The job is to keep dust out between a cast box and the steel connector plate screwed to its upright rear face.

All sizes are from the middle of the plate. It measures 730 x 160 mm, with 8 mm corner radii. The window in the casting behind it is 670 x 116 mm and must stay open for sockets and circuit boards. Fourteen M6 screws pass through at heights of ±69 mm, seven in each row at 117 mm pitch. Each screw carries a steel spacer ring, 10 mm outside and 2 mm thick, which sets the gap between plate and casting.

The plate comes off now and then for service, and the seal should go back on with it. Indoor use, 600 a year.

The spacer rings fix the gap at 2 mm, so the seal has to be thicker and soft. I take 3 mm foam sheet, closed-cell so that dust and damp don't pass through it. Drawn down to 2 mm it is squeezed by a third, which takes up the unevenness of plate and milled face.

It is one closed frame with no joints, cut on a steel-rule die. The outside follows the plate at 730 x 160 mm, and the inside follows the window at 670 x 116 mm. That leaves 30 mm at the ends and 22 mm along the sides.

The fourteen holes are 10 mm, the size of the rings, so the foam holds the rings in place while the plate is fitted. Along the sides 6 mm of foam remains on either side of each hole.

The model, in CadQuery:

```python
"""Panel gasket."""

import cadquery as cq

FOAM_T = 3
PANEL_HOLES = [(x, y) for x in range(-351, 352, 117) for y in (-69, 69)]

length, width, rim = 730, 160, (30, 22)

window = (
    cq.Workplane("XY")
    .rect(length - 2 * rim[0], width - 2 * rim[1])
    .extrude(FOAM_T)
    .edges("|Z")
    .fillet(10)
)

result = (
    cq.Workplane("XY")
    .rect(length, width)
    .extrude(FOAM_T)
    .edges("|Z")
    .fillet(8)
    .cut(window)
    .cut(cq.Workplane("XY").pushPoints(PANEL_HOLES).circle(10 / 2).extrude(FOAM_T))
)
```
